The door of a vacuum chamber hangs on two hinge lugs. This bracket carries the lugs on a pad at the chamber's right side. One per machine, 12 machines a year.

Datum: the middle of the pad's outer face.

- Pad: 55 deep (front to back), 280 high, 20 thick, with M10 threads on its vertical centre line at heights ±45 and ±115. In front of it the chamber's flange ends level with the pad's face.
- Hinge axis: vertical, 45 out from the pad's face and 87.5 forward.
- Lugs: 22 thick, welded on, their outer faces at heights -162 and +162.5. They are faced and bored in line afterwards.
- The door weighs 105 kg. Open, its centre is 437 in front of the datum. Nearly shut, it pushes each lug sideways with 1.4 kN at the hinge axis, the lower one away from the chamber.
- The door must be aligned to its seal at assembly.
- Dry workshop air.

Facing and boring the lugs in line is far easier on a small piece than on a whole chamber, so the bracket is a separate plate that bolts on. I mill it from S235, which welds readily to the lugs, and blacken it.

It is 324.5 high and ends flush with both lugs. Front to back it measures 67. Its rear edge lies level with the pad's, 27.5 behind the bolts, and is the heel on which the lower lug pries: 1.4 x 115 / 27.5 = 5.9 kN on the bolts there, which M10 carries easily.

The lugs stand 36 beyond the outer bolts. At 20 thick, less a bolt hole, the push bends the plate with 1400 x 36 / 3730 = 14 MPa and twists it with 1400 x 87.5 / 5900 = 21.

The four holes are 11 for M10 bolts. That half millimetre lets the fitter shift the hinge until the door sits right.

The model, in build123d:

```python
"""Hinge bracket: x runs to the rear, y up and z out from the pad's face. The part's origin lies on that face, 6 in front of the brief's datum."""

from build123d import *

ORIGIN = Location()
RIGHT = Rot(90, 90, 0)


def within(at, places):
    """The places as the piece that stands at `at` sees them."""
    return [at.inverse() * place for place in places]


def middle(span):
    return (span[0] + span[1]) / 2


def length(span):
    return span[1] - span[0]


CLEAR = {3: 3.4, 4: 4.5, 5: 5.5, 6: 6.6, 8: 9, 10: 11}
CHAMBER_W = 500
CHAMBER_D = 500
WALL = 15
AXIS_X, FACE_Y, AXIS_Z = 662, 15, 1290
AXIS_Y = FACE_Y + CHAMBER_D / 2
CENTRE = Pos(AXIS_X, AXIS_Y, AXIS_Z)
RIGHT_WALL = CENTRE * RIGHT * Pos(0, 0, CHAMBER_W / 2)
FLANGE_T = 22
LINK_H = 276
BUSH_FLANGE = 2
LUG_T = 22
HINGE_FLOAT = 0.5
HINGE_PAD_SIZE, BRACKET_T, BRACKET_Y = (55, 280, 20), 20, (25, 92)
HINGE_PAD = RIGHT_WALL * Pos(FLANGE_T + (HINGE_PAD_SIZE[0] - CHAMBER_D) / 2, 0, WALL)
BRACKET_X = AXIS_X + CHAMBER_W / 2 + WALL + HINGE_PAD_SIZE[2]
HINGE_BRACKET = Pos(BRACKET_X, middle(BRACKET_Y), AXIS_Z) * RIGHT
BRACKET_BOLTS = [HINGE_PAD * Pos(0, y, HINGE_PAD_SIZE[2] + BRACKET_T) for y in (-115, -45, 45, 115)]
CUT = Mode.SUBTRACT
HANGING = (Align.CENTER, Align.CENTER, Align.MAX)


def slab(wide, high, zs, radius=0, at=ORIGIN, mode=Mode.ADD):
    with BuildSketch(Plane(at).offset(zs[0]), mode=Mode.PRIVATE) as outline:
        RectangleRounded(wide, high, radius) if radius else Rectangle(wide, high)
    extrude(outline.sketch, length(zs), mode=mode)


def drill(places, d, depth):
    """Holes from each place down its own z axis."""
    with Locations(*places):
        Cylinder(d / 2, depth, align=HANGING, mode=CUT)


with BuildPart() as bracket:
    slab(length(BRACKET_Y), LINK_H + 2 * (BUSH_FLANGE + LUG_T) + HINGE_FLOAT, (0, BRACKET_T), at=Pos(0, HINGE_FLOAT / 2))
    drill(within(HINGE_BRACKET, BRACKET_BOLTS), CLEAR[10], BRACKET_T)

result = bracket.part
```
